We need the side wall of a welded vehicle hull, from the end plate along the narrow spine and out round the battery bay. Four per vehicle, 80 a year; one part should serve all four corners.

Datum: vehicle centre, x outward, y toward the end, z from the wall's mid-height.
- Floor and top plates are 200 mm apart.
- Outer faces: x = 125 on the spine, y = 127 on the bay. The spine ends at y = 626, the bay at x = 322. All edges are welded.
- Motor controller inside, cooled by the wall: four M4 screws at y = 188 and 272, z = ±62.
- Bumper stay outside: M10 bolts at y = 585, z = ±55, each loading the wall with up to 2 kN in its plane.
- Sockets screw in at y = 303: M20 × 1.5 at z = ±17, M16 × 1.5 at z = ±47.

Suspension lugs are welded on near y = 331 and 479. Outdoors, mud and rain.

The wall has to be weldable, carry heat and hold threads, so I choose 5052-H32 sheet, 4.76 mm thick. It is laser-cut and bent once, with a 6 mm inside radius. The bend replaces a corner weld where spine and bay meet.

The thickness gives the socket threads three turns at 1.5 pitch. At the stay bolts, 2 kN on 10 × 4.76 mm is 42 MPa of bearing pressure, which is low for this alloy.

Every hole has a twin at the same distance above or below mid-height. Turned upside down, the wall therefore fits the corners of the other hand, and one cutting file and one bend setting cover all 80.

Controller screws pass through 4.5 mm holes and stay bolts through 10.5 mm ones. The socket holes are tapped after welding: the lug near y = 331 is 9.5 mm thick, so its weld runs only 13 mm from the edge of the M20 threads and would pull finished ones out of round. Between the two M20 threads 14 mm of metal remains, and 12 mm between each of them and its M16 neighbour.

The part in build123d (millimetres):

```python
"""Hull wall. Side of the spine and of a battery pod. Its holes are symmetric in height, so that it serves all four corners."""

from math import atan2, degrees, hypot
from build123d import *

T5 = 4.76
CLEAR = {3: 3.4, 4: 4.5, 5: 5.5, 6: 6.6, 8: 9.0, 10: 10.5}
GROUND_CLEARANCE, SKID_T = 203, 6
HULL_X, HULL_Y, POD_X, POD_Y, WALL_H, WALL_BEND = 125, 626, 322, 127, 200, 6
FLOOR_Z = GROUND_CLEARANCE + SKID_T
WALL_Z = FLOOR_Z + T5
MID_Z = WALL_Z + WALL_H / 2
INNER_BAY = 230
CONTROLLER_SCREWS = [(y, z) for y in (-42, 42) for z in (-62, 62)]
POWER_PORT, SIGNAL_PORT = (20, 27, 23, 22, 27, 58, 10), (16, 19, 12, 15, 16, 48, 6.5)  # M23 and M12 connectors: wall thread, hexagon, coupling thread, its end, plug, its end, cable
PORT_Y, POWER_PORT_Z, SIGNAL_PORT_Z = 303, 17, 47  # a pair of each in every hull wall: the drive's below the middle, the steering's above
STAY_BOLTS = [(585, MID_Z - 55), (585, MID_Z + 55)]


def chamfered(points):
    """Corners of a polygon; a third number breaks that corner by so much."""
    out = []
    for before, here, after in zip([points[-1], *points], points, [*points[1:], points[0]]):
        if len(here) == 2:
            out.append(tuple(here))
            continue
        for other in (before, after):
            share = here[2] / hypot(other[0] - here[0], other[1] - here[1])
            out.append((here[0] + (other[0] - here[0]) * share, here[1] + (other[1] - here[1]) * share))
    return out


def half_section(points):
    """The face that is revolved about z, from (radius, z) corners."""
    return Face(Wire.make_polygon([(r, 0, z) for r, z in chamfered(points)]))


def bent_strip(corners, thickness, radius, plane):
    """The edge of a bent sheet, from the sharp corners of its middle line."""
    with BuildSketch(plane) as edge:
        with BuildLine():
            middle = FilletPolyline(*corners, radius=radius + thickness / 2)
            offset(middle, thickness / 2, kind=Kind.INTERSECTION, side=Side.BOTH)
        make_face()
        for end, inner in ((corners[0], corners[1]), (corners[-1], corners[-2])):
            with Locations(Location(end, degrees(atan2(end[1] - inner[1], end[0] - inner[0])))):
                Rectangle(thickness, 1.2 * thickness, align=(Align.MIN, Align.CENTER), mode=Mode.SUBTRACT)
    return edge.sketch


def shifted(points, x=0, y=0):
    return [(a + x, b + y) for a, b in points]


def facing(origin, way, x_dir=None):
    return Plane(origin, x_dir or ((0, 1, 0) if abs(way[0]) > 0.9 else (1, 0, 0)), way)


def sink(plane, points, section):
    cutter = Solid.revolve(half_section(section), 360, Axis.Z)
    add([cutter.moved(plane.location * Pos(x, y)) for x, y in points], mode=Mode.SUBTRACT)


def holes(plane, points, d, depth):
    """Plain holes into the face that the plane lies on; a through thread is one at its major diameter."""
    sink(plane, points, [(0, 0), (d / 2, 0), (d / 2, -depth), (0, -depth)])


X = (1, 0, 0)
WALL_LINE = [(HULL_X - T5 / 2, HULL_Y), (HULL_X - T5 / 2, POD_Y - T5 / 2), (POD_X, POD_Y - T5 / 2)]

with BuildPart() as wall:
    extrude(bent_strip(WALL_LINE, T5, WALL_BEND, Plane.XY), WALL_H / 2, both=True)
    side = facing((HULL_X, 0, 0), X)
    holes(side, shifted(CONTROLLER_SCREWS, INNER_BAY), CLEAR[4], T5)
    holes(side, shifted(STAY_BOLTS, y=-MID_Z), CLEAR[10], T5)
    for port, z in ((POWER_PORT, POWER_PORT_Z), (SIGNAL_PORT, SIGNAL_PORT_Z)):  # pitch 1.5
        holes(side, [(PORT_Y, -z), (PORT_Y, z)], port[0], T5)

result = wall.part
```
